This is the upper half of a pod at a drone's arm tip. It carries a motor and covers its controller. 400 a year.

Datum: rotor axis, at the split with the lower half; x outward, z up.
- Arm: 20 × 28 tube from the hull to x = −39, with upright M4 bolts at x = −86 and −55. It must be gripped firmly.
- Lower half: M3 threads at (−86, ±19.5), (−55, ±19.5) and at radius 35.5 at 0°, 120° and 240°; 2.5 mm dowels stand up 3 mm at (−35, ±12.6).
- Motor: a 24 mm neck whose end stands at z = 18, four M3 threads in it on an 18 mm circle, and a shaft clip 8.5 across below. Its plug passes a 13.5 mm hole at (20, 12), which a grommet for a 2 mm wall, potted round the wires, then shuts against rain.
- Controller: 22 × 44, top at z = 11, cooled through a 1 mm pad.
- Thrust 33 N, torque 1.1 N m; rain.

The half has to locate a motor, grip a tube and conduct heat, so I mill it from 6061 from both faces and anodise it.

A barrel of 34 mm radius has a 2.5 mm wall and a 2 mm lid. Under the lid a 24 × 44 land, 7 mm thick with the lid, comes down to the controller's pad. It carries the heat out and also gives the motor screws 2.8 mm of metal under their heads. The motor's neck sits in a 24 mm recess, 1 mm deep.

The arm lies in a channel 20.3 mm wide and 14 mm deep. Up to x = −40 the split face is relieved by 0.15 mm, so the screws squeeze the tube before the halves meet. The M3 heads sit in counterbores 12 mm above the split, and the M4 heads at 16.5 mm. The dowel holes are 2.6 mm, free enough to close by hand. A 2 mm chamfer runs round the top.

The part in CadQuery (millimetres):

```python
"""Pod top."""

import math
import cadquery as cq

CLEAR = {2: 2.4, 2.5: 2.9, 3: 3.4, 4: 4.5, 5: 5.5}
HEAD_BORE = {2: 4.4, 2.5: 5, 3: 6, 4: 8}
DOWEL_SLIP = 2.6
ARM_W = 20
ARM_H = 28
POD_CHANNEL = ARM_W + 0.3
POD_H, POD_R, POD_CHAMFER, POD_CORNER = 38, 34, 2, 3.2
POD_FROM, POD_NECK = -101, 15
POD_EARS, EAR_L, EAR_V, EAR_SCREW_V = (-86, -55), 16, 25, 19.5
POD_LUGS, POD_LUG_W, POD_LUG_R, POD_LUG_SCREW_R = (0, 120, 240), 11, 41, 35.5
POD_ROOM_R, POD_LID, POD_LAND, POD_LAND_L, POD_LAND_W = 31.5, 2, 7, 44, 24
POD_SCREW_SEAT, POD_BOLT_SEAT = 12, 16.5
POD_RELIEF, POD_RELIEF_TO = 0.15, -40  # the necks stand apart, so that their screws squeeze the arm
POD_DOWELS, POD_DOWEL_OUT = [(-35, 12.6), (-35, -12.6)], 3
WIRE_AT, WIRE_HOLE, TAIL_HOLE = (20, 12), 13.5, 10  # the motor's plug passes the hole
NECK_D = 24
BASE_SINK = 1
BASE_SCREW_R = 9
BASE_SCREW_SEAT = -3.8


def polar(r, degrees):
    return r * math.cos(math.radians(degrees)), r * math.sin(math.radians(degrees))


def grid(xs, ys):
    return [(x, y) for x in xs for y in ys]


def both(v):
    return v, -v


def block(x0, x1, y0, y1, z0, z1):
    return cq.Workplane("XY", origin=(x0, y0, z0)).box(x1 - x0, y1 - y0, z1 - z0, centered=False)


def bores(d, points, z0, z1):
    """Upright holes from one height to another."""
    return cq.Workplane("XY", origin=(0, 0, z0)).pushPoints(points).circle(d / 2).extrude(z1 - z0)


def in_corner(edge):
    c = edge.Center()
    on_barrel = abs(math.hypot(c.x, c.y) - POD_R) < 0.01
    return on_barrel or (abs(abs(c.y) - POD_NECK) < 0.01 and c.x > POD_FROM + 1)


def pod_body(height):
    body = cq.Workplane("XY").circle(POD_R).extrude(height)
    body = body.union(block(POD_FROM, 0, -POD_NECK, POD_NECK, 0, height))
    body = body.union(cq.Workplane("XY").pushPoints(grid(POD_EARS, [0])).rect(EAR_L, 2 * EAR_V).extrude(height))
    for a in POD_LUGS:
        lug = block(0, POD_LUG_R, -POD_LUG_W / 2, POD_LUG_W / 2, 0, height)
        body = body.union(lug.rotate((0, 0, 0), (0, 0, 1), a))
    return body.edges("|Z").filter(in_corner).fillet(POD_CORNER)


def pod_screws():
    return grid(POD_EARS, both(EAR_SCREW_V)) + [polar(POD_LUG_SCREW_R, a) for a in POD_LUGS]


def base_screws():
    return [polar(BASE_SCREW_R, a) for a in (45, 135, 225, 315)]


top = POD_H / 2

land = (
    cq.Workplane("XY", origin=(0, 0, top - POD_LAND))
    .rect(POD_LAND_W, POD_LAND_L)
    .extrude(POD_LAND)
    .edges("|Z")
    .fillet(4)
)

result = (
    pod_body(top)
    .faces(">Z")
    .edges()
    .chamfer(POD_CHAMFER)
    .cut(bores(2 * POD_ROOM_R, [(0, 0)], 0, top - POD_LID))
    .cut(block(POD_FROM - 1, -POD_ROOM_R + 5, -POD_CHANNEL / 2, POD_CHANNEL / 2, 0, ARM_H / 2))
    .cut(block(POD_FROM - 1, POD_RELIEF_TO, -POD_R, POD_R, 0, POD_RELIEF))
    .union(land)
    .cut(bores(NECK_D, [(0, 0)], top - BASE_SINK, top))
    .cut(bores(TAIL_HOLE, [(0, 0)], 0, top))
    .cut(bores(WIRE_HOLE, [WIRE_AT], 0, top))
    .cut(bores(CLEAR[3], base_screws(), 0, top))
    .cut(bores(HEAD_BORE[3], base_screws(), 0, top + BASE_SCREW_SEAT))
    .cut(bores(CLEAR[4], grid(POD_EARS, [0]), 0, top))
    .cut(bores(HEAD_BORE[4], grid(POD_EARS, [0]), POD_BOLT_SEAT, top))
    .cut(bores(CLEAR[3], pod_screws(), 0, top))
    .cut(bores(HEAD_BORE[3], pod_screws(), POD_SCREW_SEAT, top))
    .cut(bores(DOWEL_SLIP, POD_DOWELS, 0, POD_DOWEL_OUT + 1))
)
```
